Background: a flexible conductor made of thin copper leaves is screwed to a solid conductor at each end. The screws would dig into the soft copper, so something has to spread their force.

Requirements:
- The conductor's end is 50 wide and 16 thick, and its shorter end is 30 long. Two 9 mm holes lie on its cross centre line, 13 either side of the middle.
- Screws: M8 x 40 hexagon, each with a captive conical washer 18 across and 2.2 thick. Each pulls about 15 kN, and at least 14 mm of it must stay in the thread beyond the copper.
- It carries no current by design, and gets as warm as the copper, about 85 C.
- Spatter and damp.
- One at each end, 400 a year.

Under its washer alone, each screw would press 15 kN on about 190 mm² of copper, 79 MPa. A steel strap under both screws spreads 30 kN over some 1,065 mm², 28 MPa on average.

The strap is 50 long, the full width of the conductor, so the contact is pressed from edge to edge. It is 24 wide, which leaves 3 mm at each side on the 30 mm end.

At 6 mm thick it is stiff enough to span the 26 mm between screws, and 37.8 - 6 - 16 = 15.8 mm of screw remain for the thread. The holes are 9, as in the copper.

It is a flat piece, so it is laser-cut from S355, tumbled to take off the edges that could nick the leaves, and zinc plated.

The model, in CadQuery:

```python
"""Shunt strap."""

import cadquery as cq

SHUNT_SCREW_YS = (-13, 13)
SHUNT_W = 50
STRAP_L, STRAP_T = 24, 6

result = (
    cq.Workplane("XY")
    .box(STRAP_L, SHUNT_W, STRAP_T, centered=(True, True, False))
    .edges("|Z")
    .fillet(3)
    .faces(">Z")
    .workplane(origin=(0, 0, STRAP_T))
    .pushPoints([(0, y) for y in SHUNT_SCREW_YS])
    .hole(9)
)
```
